Between a drone's batteries and the sheet-metal stops around them there is a gap of 5 mm, which shrinks to 3 mm at each end with the longest packs we allow, and something soft has to fill it so that nothing rattles or chafes. The stop's wall is upright and 87 mm high; the packs are pushed down past it from above, often by cold hands, and press on each piece with up to 112 N in a hard landing. They lie in two layers, each of which gives half of that; the lower layer reaches 59 mm above the wall's lower edge, and the upper one starts at 60 mm. Eight go into a craft, so 960 a year.

A gap that varies from 5 to 3 mm calls for foam. At 6 mm thick, the pad is squeezed by 1 mm with a normal pack and by 3 mm, half its thickness, with the longest.

It is cut from strip 20 mm wide and covers the full 87 mm of the wall, to which it is glued. A square top edge would catch the pack on its way down and peel the pad off. So the upper end is cut aslant: it slopes down by 10.4 mm across the thickness and leads the pack in. Slanted and square cuts can alternate along the strip, so the slant needs no extra cut.

In the hard landing, the lower packs' 56 N on 20 × 59 mm is 0.05 MPa. The upper packs meet only the last 16.6 mm below the slant, and their 56 N on 20 × 16.6 mm is 0.17 MPa. How far the chosen foam gives under that needs a trial.

CAD program (build123d, mm):

```python
"""Stop pad. Its back lies on x = 0; the bevel at its top leads a pack in."""

import math
from build123d import *

SHEET = 1.5
RING_H = 20  # underside of the plate to which the stop's top is screwed, above the plane of the drone's arms
DECK_RING_H = -80
DECK_T = 2.5
STOP_LIFT = 6
PAD_W = 20
PAD_T = 6
PAD_BEVEL = 60
DECK_H = DECK_RING_H + SHEET
PACK_H = DECK_H + DECK_T


def bends(points, closed=False):
    """For each corner (point, radius): where its arc begins, its middle and its end, and the headings in and out."""
    out = []
    for k in range(len(points)) if closed else range(1, len(points) - 1):
        (a, _), (p, r), (b, _) = points[k - 1], points[k], points[(k + 1) % len(points)]
        u, v = (p - a).normalized(), (b - p).normalized()
        half = math.radians(u.get_angle(v)) / 2
        middle = p + (v - u).normalized() * (r / math.cos(half) - r) if r else p
        out.append((p - u * r * math.tan(half), middle, p + v * r * math.tan(half), u, v))
    return out


def outline(points):
    """A polygon of (x, y) or (x, y, corner radius), anticlockwise whichever way it is given."""
    if sum(a[0] * b[1] - a[1] * b[0] for a, b in zip(points, points[1:] + points[:1])) < 0:
        points = points[::-1]
    arcs, edges = bends([(Vector(p[0], p[1]), p[2] if len(p) > 2 else 0) for p in points], True), []
    for (start, middle, end, _, _), following in zip(arcs, arcs[1:] + arcs[:1]):
        if (end - start).length > 1e-6:
            edges.append(Edge.make_three_point_arc(start, middle, end))
        if (following[0] - end).length > 1e-6:
            edges.append(Edge.make_line(end, following[0]))
    return Face(Wire(edges))


STOP_H = RING_H + 2 * SHEET - PACK_H
STOP_TOP = STOP_H - STOP_LIFT  # upper edge of the stop's wall, which reaches both layers of packs

length = STOP_TOP - STOP_LIFT
with BuildPart() as pad:
    extrude(Plane.XZ * outline([(0, 0), (PAD_T, 0), (PAD_T, length - PAD_T * math.tan(math.radians(PAD_BEVEL))), (0, length)]), amount=PAD_W / 2, both=True)

result = pad.part
```
